Two removable wings have to be carried through the drone's centre section by one member, and you have it.

Each wing rises 3° from level. Along each wing, measured from the centre plane, its spar begins at 64 mm as a straight round bore of 16.2 mm, which runs to 260 mm. Between the wings your part lies in a slot in the nylon deck that follows the same two lines. The parachute's strap loops round it at the centre, in a gap 14 mm wide, and can jerk with up to 800 N.

In a 4 g pull-up each wing puts 48 N m into it at the root. The launch at 16 g asks about as much, fore and aft, and half as much again at the instant of release; there the wings' root faces and screws help. Wings go on and off daily, at down to -20 °C. Forty a year.

It is bent upwards in a pull-up and backwards at launch, so a round section suits. It also fits the spars' bores as it is.

I take 16 x 2 mm tube in 6061-T6 and bend it once, by 6° in the middle, for 3° on each side. Its section modulus is 275 mm³, so 48 N m gives 175 MPa against a yield of 240 MPa. At the instant of release, 72 N m would give 262 MPa if the tube took it alone. The wings' root faces and screws share it, so this needs a proof load.

The bend's radius is 100 mm, which stretches the outside by about 8 %. All of it lies in the deck, so the arms are straight where the spars slide on.

Each arm is 250 mm long. That puts 186 mm inside the spar and stops 10 mm short of the bore's end. The 0.2 mm of play lets the wings come off by hand.

CAD program (CadQuery, mm):

```python
"""Wing joiner."""

import math
import cadquery as cq

sin, cos, tan = ((lambda angle, f=f: f(math.radians(angle))) for f in (math.sin, math.cos, math.tan))
DIHEDRAL = 3
JOINER_D, JOINER_WALL, JOINER_ARM, JOINER_BEND = 16, 2, 250, 100

JOINER_STRAIGHT = JOINER_ARM - JOINER_BEND * tan(DIHEDRAL)

path = (
    cq.Workplane("YZ")
    .moveTo(-JOINER_ARM * cos(DIHEDRAL), JOINER_ARM * sin(DIHEDRAL))
    .line(JOINER_STRAIGHT * cos(DIHEDRAL), -JOINER_STRAIGHT * sin(DIHEDRAL))
    .threePointArc(
        (0, JOINER_BEND / cos(DIHEDRAL) - JOINER_BEND),
        (JOINER_BEND * sin(DIHEDRAL), JOINER_BEND * tan(DIHEDRAL) * sin(DIHEDRAL)),
    )
    .line(JOINER_STRAIGHT * cos(DIHEDRAL), JOINER_STRAIGHT * sin(DIHEDRAL))
)

JOINER_START = cq.Plane(
    origin=(0, -JOINER_ARM * cos(DIHEDRAL), JOINER_ARM * sin(DIHEDRAL)),
    xDir=(1, 0, 0),
    normal=(0, cos(DIHEDRAL), -sin(DIHEDRAL)),
)

result = (
    cq.Workplane(JOINER_START)
    .circle(JOINER_D / 2)
    .circle(JOINER_D / 2 - JOINER_WALL)
    .sweep(path)
)
```
